- The fixed pin onto which two hooks pull a drone's folding arm shut.
- It sits in a 10.1 mm reamed bore through a lug 23.5 mm wide. Datum: the middle of the lug.
- An 11.5 mm wide slot in the lug's middle leaves the pin open to a hand tool.
- Each hook is 3 mm thick, has its inner face 13.2 mm from the middle, and bears on an 8 mm round.
- The two hooks pull with 2 kN together.
- The fitter must be able to shift the hooks' seat by 0.5 mm either way along the pull, to set the lock's hand force.
- An M5 set screw presses on the pin at mid-length and holds the setting.
- Sees spray, fertiliser and daily washing; the hooks slide on it at every locking.
- 80,000 a year.

Shims could set the hooks, but they get lost. Here the pin itself is the adjuster: its 8 mm ends stand 0.6 mm off the axis of its 10 mm body. Half a turn moves the hooks' seat by up to 1.2 mm, which covers the 0.5 mm either way.

Two 3 mm cross holes, square to each other and 4 mm either side of the middle, take a tommy bar through the lug's slot.

The body is 25 mm long, slightly more than the lug. The ends reach 20 mm from the middle, past the hooks' outer faces at 16.2 mm. Each hook's 1 kN acts 2.2 mm outside the body, which bends the 8 mm end by only 44 MPa.

Wear decides the material: 420 stainless, hardened to 45 HRC, resists both the sliding hooks and the wet. Ground bar gives the body its fit without further work. It is sawn to length and its ends are turned in eccentric jaws.

CAD program (CadQuery, mm):

```python
"""Catch pin. Its ends are eccentric: turned by a tommy bar, it sets the lock's hand force to 90 N, and a set screw keeps it there."""

import cadquery as cq

CATCH_D, CATCH_END_D, CATCH_THROW, CATCH_HALF, CATCH_BODY = 10, 8, 0.6, 20, 12.5

ends = cq.Workplane("XY", origin=(0, -CATCH_THROW, 0)).cylinder(2 * CATCH_HALF, CATCH_END_D / 2)
pin = cq.Workplane("XY").cylinder(2 * CATCH_BODY, CATCH_D / 2).union(ends)

for plane, z in (("YZ", 4), ("XZ", -4)):
    pin = pin.cut(cq.Workplane(plane, origin=(0, 0, z)).cylinder(CATCH_D + 2, 3 / 2))

result = pin
```
